A mower disc carries four small blades, each swinging freely on one screw. Please design that screw; 80,000 a year, plus spares that owners fit themselves.

Datum: the disc's pad face, with the screw entering upward from below.
- Blade: 0.61 mm thick, with an eye of 6.4 mm. It must turn freely when the screw is tight.
- Thread in the disc: M4 brass insert, 6 mm long and 5 mm outside, flush with the pad.
- A guard's edge runs 4.9 mm under the pad. The screw may not reach past it.

At 3,500 rpm the blade pulls sideways with 24 N. Wet grass and sand wear the head. The owner has an ordinary hexagon key and works from below.

The screw must be tight while the blade stays loose, so it has a shoulder: 6 mm across and 1.1 mm long. The 0.61 mm blade keeps 0.49 mm of play along it and 0.4 mm in its eye. The head, 9.5 mm across, overlaps the eye by 1.55 mm all round. At 2.8 mm thick it ends 3.9 mm under the pad, 1 mm short of the guard's edge.

Past the shoulder a relief, 3.1 mm across and 0.9 mm long, keeps thread run-out away, so the shoulder seats on the insert. It is the weakest section. The blade pulls about 0.6 mm under the pad, so even at the relief's far end bending is 24 × 1.5 / 2.9 mm³ = 12 MPa.

A bare thread could shake loose, and a lost screw throws its blade. So the thread has a nylon locking patch, 3 mm long, starting two turns (1.4 mm) from the tip. The screw still starts by hand, and once it is tight the whole patch grips inside the insert. Spares carry it too, and new blades get new screws, since a patch wears each time it is undone.

The socket takes a 3 mm key, 2 mm deep, and the head's edge is chamfered. Stainless 304 resists wet grass. At 80,000 a year the screw is headed from wire, with thread and relief rolled, so nothing is cut away.

CAD program (CadQuery, mm):

```python
"""Blade screw. M4 shoulder screw; Z = 0 is under its head. It is drawn head up, upside down to its place in the mower; the disc's pad face is at Z = -1.1."""

import cadquery as cq

SHOULDER_D, SHOULDER_L, BLADE_HEAD_D, BLADE_HEAD_T, BLADE_THREAD_L, BLADE_KEY, BLADE_SOCKET = 6, 1.1, 9.5, 2.8, 6, 3, 2
RELIEF_D, RELIEF_L = 3.1, 0.9  # lets the shoulder seat on the insert
# The thread has a nylon locking patch from Z = -5.7 to -2.7, which isn't drawn

r, neck, end = BLADE_HEAD_D / 2, SHOULDER_L + RELIEF_L, SHOULDER_L + BLADE_THREAD_L
screw = (
    cq.Workplane("XZ")
    .polyline([(0, BLADE_HEAD_T), (r - 0.8, BLADE_HEAD_T), (r, BLADE_HEAD_T - 0.8), (r, 0), (SHOULDER_D / 2, 0), (SHOULDER_D / 2, -SHOULDER_L),
               (RELIEF_D / 2, -SHOULDER_L), (RELIEF_D / 2, -neck), (2, -neck), (2, -end), (0, -end)])
    .close()
    .revolve(360, (0, 0, 0), (0, 1, 0))
)
socket = (
    cq.Workplane("XY")
    .workplane(offset=BLADE_HEAD_T)
    .polygon(6, BLADE_KEY, circumscribed=True)
    .extrude(-BLADE_SOCKET)
    .rotate((0, 0, 0), (0, 0, 1), 30)
)

result = screw.cut(socket)
```
